- Sits under the small lifting table of a microplate stacker and joins it to the upper ends of two parallel pairs of links.
- Datum: midway between the two upper pivots.
- Links: they turn on 4 mm pins, fixed in this part, at 32 mm to either side. The flanges of the links' bushes face each other 30.2 mm apart.
- The lower pivots are 64 mm apart as well, which keeps the table level.
- Table: a 3 mm plate, 92 × 56 mm, whose underside lies 5 mm above the pivots. It has countersunk holes for M3 at 18 mm to either side.
- Load: a stack of plates, 50 N downward on the table.
- It rises with the table through an opening of 110 × 64 mm.
- Spilled samples and 70% ethanol can reach it.
- 200 a year.

The links need two parallel pins and the table a flat seat, and a plain bar offers both. It is sawn from aluminium, 76 × 30 × 10 mm, then drilled, reamed, tapped and anodised. That suits 200 a year and stays well inside the opening.

The pin bores are 64 mm apart, like the lower pivots; any difference would tilt the table as it rises. They are reamed to 4 mm through the full 30 mm width, so the pins sit square. That width also leaves only 0.1 mm to the bushes on each side, so the table cannot drift sideways.

With the bores at mid-height, 10 mm puts the table 5 mm above the pivots and leaves 3 mm of metal over and under each pin. Strength would allow less: 50 × 64 / 4 = 800 N mm on the section through a screw hole is under 2 MPa. The two M3 threads go right through.

CAD program (OpenSCAD, mm):

```openscad
// Table bar.

$fn = 96;

LINK_SPAN = 64;
BAR_W = 30;
BAR_L = 76;
PIN_D = 4;
PIVOTS = [-LINK_SPAN / 2, LINK_SPAN / 2];
TABLE_BAR = 10;
TABLE_SCREWS = [[-18, 0], [18, 0]];
SCREW_D = 3;
eps = 0.01;


module pivot_bar(length, pivots) {
    difference() {
        cube([length, BAR_W, TABLE_BAR], center = true);
        for (x = pivots)
            translate([x, 0, 0])
                rotate([90, 0, 0])
                    cylinder(d = PIN_D, h = BAR_W + 2 * eps, center = true);
    }
}


difference() {
    pivot_bar(BAR_L, PIVOTS);
    for (p = TABLE_SCREWS)
        translate(p)
            cylinder(d = SCREW_D, h = TABLE_BAR + 2 * eps, center = true);
}
```
